A front cover is wanted for a small tilting camera housing; it also keeps the camera from sliding forward. Sizes in mm from the centre of the lens front, y up, z forward.

The housing's open front is at z -3.4, 14.8 wide, with its lower edge at y -10.6 and its upper edge at y 8.5. Its side walls are 1.1 thick, but 1.9 at the screws. They have windows between y 2.05 and 4.55 whose front edge is at z -6.15, and holes for 1.2 mm tapping screws at y -8.2, z -5.2.

The camera's body, 12.4 x 13.4, has its front face at z -7.5, and foam pushes it forward. The lens barrel is 8.2 across. It sees 117.6 degrees, and nothing may enter that view. The cover must come off for service without damage. 12,000 pieces a year.

Clips that flex and a face that gets bumped suggest PC-ABS, injection moulded.

The lens looks through an 8.4 mm hole in a raised ring that ends level with the lens front, so it guards the glass and stays out of the view. Two ribs behind the face reach back to z -7.5, where the foam presses the camera against them.

The lower end is held by a lug on each side with a 1 mm pilot hole for the tapping screw. The upper end is held by two clips, 0.5 mm thick. Their barbs stand out 0.35 mm and catch by 0.22 mm in the housing's windows, where they can be pressed in from outside to open it. Small notches in the side edges give a blade somewhere to pry.

The clips are this thin because only 3 mm of each is free behind the rim. At the housing's wall thickness of 1.1 mm, with 0.5 mm barbs that catch by 0.37 mm, snapping in or out would strain them by 1.5 x 1.1 x 0.37 / 3² = 6.8%; PC-ABS stands about 3% once and 2% repeatedly, and they might crack. At 0.5 mm, with the lower barbs, the strain is 1.5 x 0.5 x 0.22 / 3² = 1.8%.

The face is hollowed from behind to a wall of about 1.1 mm, and the hollow follows its slopes above and below the lens. A plain hollow between y -5.2 and 5.2 would leave bands up to 2.4 mm thick, and sink marks might show on the front. The lugs still stand on up to 2.4 mm, and the ribs are 1.3 mm thick, so sink marks may show in front of these. Two slides in the tool form the barbs, pilot holes and notches.

The part in FreeCAD (millimetres):

```python
"""Bezel."""

import math
import FreeCAD as App
import Part
from FreeCAD import Vector

DRAFT = 1
CASE_HALF = 7.4
CASE_WALL = 1.1
CASE_FRONT = -3.4
CASE_CHIN = -10.6
CAMERA_H = 13.4
BARREL_D = 8.2
BODY_FRONT = -7.5
BEZEL_SCREW = (-8.2, -5.2)
LUG_IN = 2.3
CLIP_Y, CLIP_OUT, CLIP_T, CLIP_TIP = (2.2, 4.4), CASE_HALF - CASE_WALL - 0.1, 0.5, BODY_FRONT + 0.2  # a clip on each side keeps the bezel's upper end shut; thin, as only 3 of its length flexes
CLIP_CATCH = -6.3
CLIP_BARB = 0.35


def both(half):
    """A whole outline from its half on +x."""
    return [*half, *((-x, y) for x, y in reversed(half) if x)]


def mirrored(shape):
    """The shape's twin on the other side."""
    return shape.mirror(Vector(0, 0, 0), Vector(1, 0, 0))


def oblong(x0, x1, y0, y1):
    return [(x0, y0), (x1, y0), (x1, y1), (x0, y1)]


def outline(points):
    """A closed wire through points."""
    return Part.makePolygon([*points, points[0]])


def extrude_x(points, half):
    """A (y, z) outline, extruded by half to each side."""
    return Part.Face(outline([Vector(-half, y, z) for y, z in points])).extrude(Vector(2 * half, 0, 0))


def extrude_y(points, half):
    """An (x, z) outline, extruded by half to each side."""
    return Part.Face(outline([Vector(x, -half, z) for x, z in points])).extrude(Vector(0, 2 * half, 0))


def drafted(points, z0, z1, angle=DRAFT):
    """A counterclockwise outline at z0, extruded to z1; its walls lean in by angle."""
    inset = abs(z1 - z0) * math.tan(math.radians(angle))
    start = [Vector(x, y, z0) for x, y in points]
    end = []
    for i, p in enumerate(start):
        a = (p - start[i - 1]).normalize()
        b = (start[(i + 1) % len(start)] - p).normalize()
        m, n = Vector(-a.y, a.x, 0), Vector(-b.y, b.x, 0)
        q = p + (m + n) * (inset / (1 + m.dot(n)))
        end.append(Vector(q.x, q.y, z1))
    return Part.makeLoft([outline(start), outline(end)], True, True)


def bezel_hollow(floor):
    """The hollow behind the face; it follows the face's slopes, clear of the lugs and the corner pockets."""
    plan = [(1.8, -9.9), (1.8, -6.1), (6, -6.1), (6, 5.2), (3.4, 5.2), (3.4, 6.5)]
    slopes = extrude_x([(-9.4, CASE_FRONT), (-6.9, floor), (5.5, floor), (7.2, CASE_FRONT)], 8)
    return drafted(both(plan), CASE_FRONT, floor, 5).common(slopes)


def bezel_notches():
    """The pry notches in the sides."""
    return [
        Part.makeBox(0.8, 1, 1.2, Vector(side * CASE_HALF - 0.4, y - 0.5, CASE_FRONT))
        for side in (1, -1)
        for y in (-3.6, 2.4)
    ]


def bezel_holes():
    hole = Part.makeCylinder(0.5, 4, Vector(5.5, *BEZEL_SCREW), Vector(-1, 0, 0))
    return [hole, mirrored(hole)]


def bezel_clip(root):
    """The clip on +x, with its lead-in."""
    crest = CLIP_OUT + CLIP_BARB
    clip = drafted(oblong(CLIP_OUT - CLIP_T, CASE_HALF, *CLIP_Y), root, CLIP_TIP, DRAFT / 2)
    side = extrude_y([(0, root), (CLIP_OUT, root), (CLIP_OUT, CLIP_CATCH), (crest, CLIP_CATCH), (crest, CLIP_CATCH - 0.15), (CLIP_OUT - 0.05, CLIP_TIP), (0, CLIP_TIP)], 10)
    return clip.common(side)


def make_bezel():
    face, brow = -1, CAMERA_H / 2 + 1.7
    bezel = extrude_x([(CASE_CHIN, CASE_FRONT), (CASE_CHIN + 0.2, -2.7), (-7.2, face), (5.8, face), (brow - 0.2, -2.7), (brow, CASE_FRONT)], CASE_HALF)
    bezel = bezel.common(extrude_y(both([(CASE_HALF, CASE_FRONT), (CASE_HALF - 0.05, -1.9), (CASE_HALF - 0.9, face)]), 12))
    rounded = Part.makeBox(2 * CASE_HALF, brow - CASE_CHIN, -CASE_FRONT, Vector(-CASE_HALF, CASE_CHIN, CASE_FRONT))
    rounded = rounded.makeFillet(1.2, [e for e in rounded.Edges if e.BoundBox.ZLength > 1])
    bezel = bezel.common(rounded)
    bezel = bezel.fuse(Part.makeCone(5.7, BARREL_D / 2 + 0.4, -face, Vector(0, 0, face))).removeSplitter()  # lens ring

    cuts = []
    for y, way, half in ((CASE_CHIN, 1, 2.6), (brow, -1, 2.9)):  # notches in the upper and lower edge
        notch = both([(half + 1.2, y - way * 0.1), (half, y + way * 0.8)])
        cuts.append(Part.Face(outline([Vector(*p, 0) for p in notch])).extrude(Vector(0, 0, CASE_FRONT)))
    for side in (1, -1):  # corner pockets
        for y in (-9.3, 8.4):
            cuts.append(Part.makeBox(1.4, 4.4, 3, Vector(side * 5.2 - 0.7, y - 2.2, -2.3)))
    cuts += bezel_notches()
    cuts.append(bezel_hollow(face - CASE_WALL))
    cuts.append(Part.makeCylinder(BARREL_D / 2 + 0.1, 20, Vector(0, 0, -10)))
    for tool in cuts:
        bezel = bezel.cut(tool)

    # lugs for the side screws
    lug = drafted(oblong(LUG_IN, 5.4, CASE_CHIN + CASE_WALL + 0.1, -6.9), CASE_FRONT, BODY_FRONT + 0.5, DRAFT / 2)
    added = [lug, mirrored(lug)]
    for y0, y1 in ((5.4, 6.7), (-6.7, -5.4)):  # ribs that the foam pad presses the camera against
        added.append(drafted(oblong(-2, 2, y0, y1), face - CASE_WALL, BODY_FRONT, DRAFT / 2))
    clip = bezel_clip(face - CASE_WALL)
    added += [clip, mirrored(clip)]
    for tool in added:
        bezel = bezel.fuse(tool)
    bezel = bezel.removeSplitter()
    for hole in bezel_holes():
        bezel = bezel.cut(hole)
    return bezel.removeSplitter()


result = make_bezel()
Part.show(result)
```
